Air and signals for a robot's gripper end at two panel fittings on the side of the forearm. From there a loose jumper goes on to the turning wrist. The bracket holds both fittings and must keep the jumper's pull off them.

Datum: midway between two M6 threads, 44 mm apart across the arm, in a flat pad. "Out" is away from the pad, "ahead" toward the wrist.
- Fittings M16, hexagon 19: facing ahead, seats 48 ahead and 42 out, 42 apart.
- Jumper clamp: foot 37 x 30, two M6 20 apart, on a face 148 ahead, centred 106 out; the jumper runs outward through it, 13.5 off that face.
- The wrist turns from 143 ahead on and sweeps up to 20 out.
- Jumper pull: 100 N.
- 1,000 a year.

Fittings and clamp need two parallel faces, 100 mm apart, at different heights. A single strip folded three times into a step gives both. It is 6 mm S355, 70 mm wide, laser cut, folded and powder coated.

The foot takes the two pad screws. The first riser has two 16.5 mm holes for the fittings. A shelf, its underside 74 mm out, then passes over the plugs with about 21 mm to spare and leads to the second riser. There the clamp's two M6 are tapped straight into the plate, so no nuts are needed.

Any pull on the jumper ends at that clamp and goes through steel to the pad, not into the plugs.

The weakest section is the first riser between its holes, where 37 mm of width is left. At the worst angle of pull that gives 100 N x 141 mm / (37 x 6² / 6 mm³) = 64 MPa, well under the yield of 355.

CAD program (build123d, mm):

```python
"""Outlet bracket. A step: its first riser carries the two fittings, its second the clamp that keeps the jumper's pull off them.
The origin lies on the pad's face, 48 ahead of the datum; -x is ahead and +z is out."""

from typing import NamedTuple
from build123d import *

BRACKET_T, BEND_R = 6, 8


def at(origin, z, x=None):
    """A frame at origin whose z points as given."""
    return Plane(origin, x_dir=x or ((0, 0, 1) if z[0] else (1, 0, 0)), z_dir=z).location


def up(z):
    return Pos(0, 0, z)


# Named for the robot's links, where x is forward. On this bracket AFT points ahead, and LEFT across the arm.
AFT = (-1, 0, 0)
LEFT = (0, 1, 0)
HERE = Location()
PITCH = {3: 0.5, 4: 0.7, 5: 0.8, 6: 1, 8: 1.25, 10: 1.5, 12: 1.75, 16: 2, 20: 2.5, 50: 1.5}
CLEAR = {3: 3.4, 4: 4.5, 5: 5.5, 6: 6.6, 8: 9, 10: 11, 12: 13.5, 16: 17.5, 20: 22}
LEAD = 0.5  # lead-in chamfer of seats and shaft ends


class Holes(NamedTuple):
    """Like holes that go into a face. kind: "plain" and "tapped through" come out; "drilled", "tapped" and "reamed" are blind."""

    name: str
    face: Location
    spots: list
    d: float
    depth: float
    kind: str = "plain"
    seat: tuple = ()  # counterbore or spot face above the face: diameter, height
    fine: float = 0  # pitch, if it is not the coarse one
    point: float = 0.18  # of a 140 degree drill, in diameters

    @property
    def pitch(self):
        return self.fine or PITCH[self.d]

    @property
    def blind(self):
        return self.kind in ("drilled", "tapped", "reamed")

    @property
    def places(self):
        return [self.face * Pos(*spot) for spot in self.spots]

    @property
    def pilot(self):
        """Diameter and full depth of the drilled hole."""
        if self.kind == "reamed":
            return self.d - 0.2, self.depth + 0.55
        if self.kind in ("plain", "drilled"):
            return self.d, self.depth
        return round(self.d - self.pitch + 0.01, 1), self.depth + 2.5 * self.pitch * self.blind


CLAMP_BOLTS, TWIN_BOLTS, JUMPER_BOLTS = ([(-x, 0), (x, 0)] for x in (26, 21, 10))
BRACKET_BOLTS = [(48, -22), (48, 22)]


def turn(points, place=HERE, mode=Mode.ADD):
    """Revolves a closed outline of points (radius, z) about the place's z."""
    with BuildSketch(Plane(place * Plane.XZ.location)) as half:
        with BuildLine():
            Polyline(*points, close=True)
        make_face()
    revolve(half.sketch, Axis(place), mode=mode)


def disc(d, z0, z1, places=(HERE,), mode=Mode.ADD):
    with Locations(*[place * up((z0 + z1) / 2) for place in places]):
        Cylinder(d / 2, abs(z1 - z0), mode=mode)


def bore(d, z0, z1, spots=((0, 0),)):
    disc(d, z0, z1, [Pos(*spot) for spot in spots], Mode.SUBTRACT)


def oval(place, d, length=0):
    """A sketch of a circle, or of a slot that is length longer."""
    with BuildSketch(Plane(place)) as outline:
        if length:
            SlotCenterToCenter(length, d)
        else:
            Circle(d / 2)
    return outline.sketch


def machine(cuts=(), holes=()):
    """Takes the milled faces, bores and holes out of the part."""
    for cut in cuts:
        r = cut.d / 2
        if cut.fit:
            turn([(0, 0), (r, 0), (r, cut.high - LEAD), (r + LEAD + 1, cut.high + 1), (0, cut.high + 1)], cut.floor, Mode.SUBTRACT)
        else:
            extrude(oval(cut.floor, cut.d, cut.length), cut.high, mode=Mode.SUBTRACT)
    drills = []
    for group in holes:
        (d, deep), r = group.pilot, group.d / 2
        mouth = [(0, group.seat[1] + 0.5), (group.seat[0] / 2, group.seat[1] + 0.5), (group.seat[0] / 2, 0), (r, 0)] if group.seat else [(0, 0.5), (r, 0.5)]
        if group.blind:
            end = [(r, -group.depth), (d / 2, -group.depth)] * (d < group.d) + [(d / 2, -deep), (0, -deep - group.point * d)]
        else:
            end = [(r, -deep - 0.5), (0, -deep - 0.5)]
        with BuildPart(mode=Mode.PRIVATE) as drill:
            turn(mouth + end)
        drills += [place * drill.part for place in group.places]
    if drills:
        add(drills, mode=Mode.SUBTRACT)


def strip(points, width, t):
    """A bent strip, t thick, whose middle runs through points (x, z)."""
    with BuildSketch(Plane.XZ) as side:
        with BuildLine():
            FilletPolyline(*points, radius=BEND_R + t / 2)
        trace(line_width=t)
    extrude(side.sketch, width / 2, both=True)


class Bracket(NamedTuple):
    """An angle's size, and a place on its upright. Only that place, clamp, is used here: it is the middle of the two fittings."""

    width: float
    high: float
    clamp: Location
    foot: float = 62


ARM_ANGLE = Bracket(70, 58, at((0, 0, 42), AFT, LEFT))
OUTLET_W, OUTLET_STEP, OUTLET_REACH = 70, 77, 100
OUTLET_LINE = [(x + BRACKET_T / 2, z) for x, z in ((59, BRACKET_T / 2), (0, BRACKET_T / 2), (0, OUTLET_STEP), (-OUTLET_REACH, OUTLET_STEP), (-OUTLET_REACH, 122))]
OUTLETS = Holes("fittings", ARM_ANGLE.clamp, TWIN_BOLTS, 16.5, BRACKET_T)
OUTLET_CLAMP = Holes("jumper clamp", at((-OUTLET_REACH, 0, 106), AFT, LEFT), JUMPER_BOLTS, 6, BRACKET_T, "tapped through")

with BuildPart() as step:
    strip(OUTLET_LINE, OUTLET_W, BRACKET_T)
    bore(CLEAR[6], -1, BRACKET_T + 1, BRACKET_BOLTS)
    machine(holes=[OUTLETS, OUTLET_CLAMP])

result = step.part
```
